A long drive shaft runs inside the tail boom of an unmanned helicopter. It needs support at three places that nobody can reach once it is in.

- Boom: aluminium tube, 46 mm bore, about 2.1 m long, with an ordinary drawn surface.
- Shaft: 20 mm tube at 3,320 rpm. A ball bearing, 20 × 32 × 7, is fixed on it at each place.
- The shaft is pushed in from the rear with all its supports on it, and must come out the same way.
- The support has to centre the bearing, stop its outer ring from turning, and stay put at any angle in the boom, without holes in the boom's wall.
- The bearing must not slip out of it either way.
- Temperatures up to 70 °C.

At 40 helicopters a year, that makes 120 supports.

No screw can reach it, so the carrier has to grip by itself. I turn a ring from 6061-T6, 20 mm long and 45.4 mm across, which has 0.3 mm a side in a bore of exactly 46 mm. It needs that much: a drawn tube's bore can be 0.3 mm small, and a ring of 45.8 mm would then jam. This one still has 0.15 mm a side in such a tube.

Two O-rings, 41 × 3 mm, do the gripping. Their grooves have a 41 mm root, so the 3 mm cord is squeezed into 2.5 mm, a sixth. They also take up the drawn tube's tolerance: bores from 45.7 to 46.3 mm squeeze them by 22 to 12%. They sit 10 mm apart, so the carrier does not tip. Chamfers of 1.5 mm lead it in.

The bearing's seat is 31.98 mm, 0.02 mm tight. Aluminium grows about 11 millionths per degree more than steel, so the seat stays tight to roughly 75 °C on a bearing of full size. A normal bearing may be 0.011 mm smaller, though, and is then loose from about 45 °C. So the outer ring goes in with a thin film of retaining compound, which bonds it to the seat, and so keeps it from turning when a gap of about 0.01 mm opens round such a bearing at 70 °C. A shoulder with a 29 mm bore stops the bearing on one side. A 1.3 mm groove for a standard circlip holds it on the other.

CAD program (FreeCAD, mm):

```python
"""Bearing carrier."""

import FreeCAD as App
import Part
from FreeCAD import Vector

BEARING_TIGHT = 0.02


def chamfered(points):
    """The corners of a half section (r, z), each with its chamfer as a third number."""
    corners = []
    for before, point, after in zip([points[-1], *points], points, [*points[1:], points[0]]):
        corner = Vector(point[0], 0, point[1])
        if len(point) > 2:
            corners += [corner + (Vector(p[0], 0, p[1]) - corner).normalize() * point[2] for p in (before, after)]
        else:
            corners.append(corner)
    return corners


def section(points):
    """A half section to revolve about z."""
    corners = chamfered(points)
    return Part.Face(Part.makePolygon([*corners, corners[0]]))


def seated(points, radius, tight=BEARING_TIGHT):
    """A half section whose bores of this radius are bearing seats."""
    return [(r - tight / 2 * (r == radius), *rest) for r, *rest in points]


def bore_groove(radius, clip, z, play):
    """The corners, downward, of the groove for a clip (bore, outside, width) that stands on z; its play lies above it, or below if negative."""
    high, low = z + clip[2] + max(play, 0), z + min(play, 0)
    return [(radius, high), (clip[1] / 2, high), (clip[1] / 2, low), (radius, low)]


CARRIER_BEARING = (20, 32, 7)
CARRIER_RING, CARRIER_RINGS_Z, CARRIER_GROOVE = (41, 3), (-5, 5), 4  # two O-rings, squeezed by a sixth, hold each carrier in the boom at whatever angle it stands
CARRIER_GROOVES = [corner for z in CARRIER_RINGS_Z for s in (-1, 1) for corner in [(r, z + s * CARRIER_GROOVE / 2) for r in (CARRIER_RING[0] / 2, 22.7)][::s]]  # the outside, 45.4 across, leaves 0.15 a side in a drawn tube that is 0.3 small
CARRIER_SEAT, CARRIER_CLIP = -6, (28, 33.7, 1.2)  # a shoulder and a circlip DIN 472 keep each carrier on its bearing; the seat stays tight to 75 C on a bearing of full size, and retaining compound holds a smaller one
CARRIER_SECTION = seated([(16, -10, 0.5), (22.7, -10, 1.5), *CARRIER_GROOVES, (22.7, 10, 1.5), (14.5, 10), (14.5, CARRIER_SEAT + CARRIER_BEARING[2]), (16, CARRIER_SEAT + CARRIER_BEARING[2]),
                          *bore_groove(16, CARRIER_CLIP, CARRIER_SEAT - CARRIER_CLIP[2], -0.1)], CARRIER_BEARING[1] / 2)

result = section(CARRIER_SECTION).revolve(Vector(0, 0, 0), Vector(0, 0, 1), 360)
Part.show(result)
```
